On a toy robot's forehead, a small contrasting trim has to frame a lamp and let its light out straight ahead. The datum is the lamp's axis where it leaves the forehead, a curved surface that leans back by about 30° there. A 4.2 mm hole on that axis passes through the 3 mm wall, and the tip of a 3 mm LED stands about 5.5 mm behind the surface. The visor begins 10 mm below the axis. The trim must not come off in a child's fingers. Yearly need: 100,000.

One feature both locates the trim and guides the light: a hollow peg, 4 mm outside with a 2.1 mm bore. It fits the forehead's hole with 0.1 mm all round and ends 1.7 mm short of the LED, so the lamp never pushes the trim off.

The plate round it is 11 to 12 mm wide and 9.5 mm tall, which keeps it clear of the visor. It follows the forehead at a distance of 0.15 mm, room for glue, and is about 1.55 mm thick. The forehead leans back, so a hole in the plate alone would have a slanted mouth. A round bezel, 7.4 mm across near its front, therefore stands on the lamp's axis with its face square to the view.

It is injection moulded in ABS, which is easy to glue. Peg, bore and bezel all lie along the mould's pull, so no slides are needed.

CAD program (CadQuery, mm):

```python
"""Brow insert. x across, y up from the neck, z forward from the plane where the head's halves meet.
The lamp's axis runs along z at x = 0, y = 45, and leaves the forehead at about z = 24.4."""

import math
import cadquery as cq

DRAFT, SHUT = 1, 2  # on walls and bosses; on the borders of panels and trims
SUNK = 1.5  # how far a hull reaches below its parting
GAP = 0.15  # under and round a trim
PIN_DRAFT = 0.6  # on bosses, ribs and core pins
HEAD = ((-2, -16.5, 16.5, 17, 2.1), (6, -22.5, 22.5, 23, 2.3), (14, -26, 26, 26, 2.5), (26, -27, 27, 27, 2.5), (35, -26.8, 26.8, 26, 2.4))
HEAD_DOME, FRAME = 21.5, 1.3
BROW = [(5.5, 41, 2.5), (6, 50.5, 1.5)]
BROW_Y = 45


def sin(angle):
    return math.sin(math.radians(angle))


def cos(angle):
    return math.cos(math.radians(angle))


def tan(angle):
    return math.tan(math.radians(angle))


def border(inset):
    """The outline of the brow from its half at +x, drawn in by inset."""
    (x0, y0, r0), (x1, y1, r1) = BROW
    slope = (x1 - x0) / (y1 - y0)
    low, high = y0 + inset, y1 - inset
    a, b = (x0 + (y - y0) * slope - inset * math.hypot(1, slope) for y in (low, high))
    return (
        cq.Sketch()
        .polygon([(a, low), (b, high), (-b, high), (-a, low), (a, low)])
        .vertices("<Y")
        .fillet(r0 - inset)
        .reset()
        .vertices(">Y")
        .fillet(r1 - inset)
        .reset()
    )


def fence(at, bottom=15, top=30):
    """The drafted border of a raised panel or of a trim, true to its outline at height at."""
    wide, narrow = (border((z - at) * tan(SHUT)) for z in (bottom, top))
    return (
        cq.Workplane("XY", origin=(0, 0, bottom))
        .placeSketch(wide, narrow.moved(cq.Location(cq.Vector(0, 0, top - bottom))))
        .loft(ruled=True)
    )


def turned(profile):
    """A solid of revolution about the lamp's axis: its profile is closed along the axis."""
    return (
        cq.Workplane("XZ", origin=(0, BROW_Y, 0))
        .polyline([(0, profile[0][1]), *profile, (0, profile[-1][1])])
        .close()
        .revolve(360, (0, 0, 0), (0, 1, 0))
    )


def post(d, wide, narrow, true_at):
    """A round boss or pin that tapers from z = wide to z = narrow; d holds at true_at."""
    way = math.copysign(1, narrow - wide)
    return turned([(d / 2 + way * (true_at - z) * tan(PIN_DRAFT), z) for z in sorted((wide, narrow))])


def section(t, a, b, h, n, lean, sunk):
    """A superellipse across a hull at t: from a to b at the parting and h high. n: 2 an ellipse, 4 nearly square."""
    mid, half = (a + b) / 2, (b - a) / 2
    lean = min(lean * h, 0.3 * half)
    turns = [k * math.pi / 200 for k in range(201)]
    rise = [math.sin(v) ** (2 / n) if 0 < k < 200 else 0 for k, v in enumerate(turns)]
    fine = [(mid + (half - lean * r) * math.copysign(abs(math.cos(v)) ** (2 / n), math.cos(v)), h * r - sunk) for v, r in zip(turns, rise)]
    run = [0]
    for p, q in zip(fine, fine[1:]):
        run.append(run[-1] + math.dist(p, q))
    inner = []
    for k in range(1, 12):
        s = run[-1] * k / 12
        i = sum(length <= s for length in run) - 1
        inner.append([p + (q - p) * (s - run[i]) / (run[i + 1] - run[i]) for p, q in zip(fine[i], fine[i + 1])])
    points = [cq.Vector(u, t, z) for u, z in (fine[0], *inner, fine[-1])]
    ways = [cq.Vector(-lean, 0, way * h).normalized() * (run[-1] / 12) for way in (1, -1)]
    arch = cq.Edge.makeSpline(points, tangents=ways, parameters=list(range(13)), scale=False)
    return cq.Wire.assembleEdges([arch, cq.Edge.makeLine(points[-1], points[0])])


def hull(rows, grow=0, end=0, count=20):
    """A smooth half body along y through rows (y, x0, x1, height, fullness), grown by grow. It reaches a little below the parting.
    end: the depth of a dome that closes that end."""
    rows = [(t, a, b, h + SUNK, n) for t, a, b, h, n in rows]
    t, a, b, h, n = rows[-1]
    rows += [(t + end * sin(v), *((a + b) / 2 + s * (b - a) / 2 * cos(v) for s in (-1, 1)), h * cos(v), n)
             for v in (25, 45, 62, 76, 87) if end]
    steps = [math.hypot(q[0] - p[0], max(abs(v - u) for u, v in zip(p[1:4], q[1:4]))) for p, q in zip(rows, rows[1:])]
    rates = [[(v - u) / h for u, v in zip(p, q)] for p, q, h in zip(rows, rows[1:], steps)]
    slopes = [rates[0], *([2 * p * q / (p + q) if p * q > 0 else 0 for p, q in zip(u, v)] for u, v in zip(rates, rates[1:])), rates[-1]]

    def row(s):
        k = 0
        while k < len(steps) - 1 and s > steps[k]:
            s, k = s - steps[k], k + 1
        f, h = s / steps[k], steps[k]
        return [(1 + 2 * f) * (1 - f) ** 2 * u + f * (1 - f) ** 2 * h * p + f * f * (3 - 2 * f) * v + f * f * (f - 1) * h * q
                for u, v, p, q in zip(rows[k], rows[k + 1], slopes[k], slopes[k + 1])]

    wires, total = [], sum(steps)
    for i in range(count):
        s = total * (i / (count - 1) - 0.06 * sin(360 * i / (count - 1)))  # sections lie closer toward the ends
        (t, a, b, h, n), before, after = row(s), row(max(s - 2, 0)), row(min(s + 2, total))
        tilts = [math.atan2(way * (after[k] - before[k]), after[0] - before[0]) for k, way in ((1, -1), (2, 1), (3, 1))]
        t -= grow * math.sin(max(tilts, key=abs))
        a, b, h = (v + way * grow * math.cos(tilt) for v, way, tilt in zip((a, b, h), (-1, 1, 1), tilts))
        wires.append(section(t, a, b, h + 0.02 * grow, n, tan(DRAFT), SUNK + 0.02 * grow))
    return cq.Workplane(obj=cq.Solid.makeLoft(wires))


def head_hull(grow=0):
    return hull(HEAD, grow, HEAD_DOME)


skin = (
    head_hull(FRAME + 1.7)
    .intersect(fence(24))
    .union(turned([(3.9, 20), (3.7, 27.4), (3.1, 28)]))
)
room = head_hull(FRAME + GAP).cut(post(4, 40, 20.5, true_at=24))

result = skin.cut(room).cut(post(2.1, 15, 32, true_at=24))
```
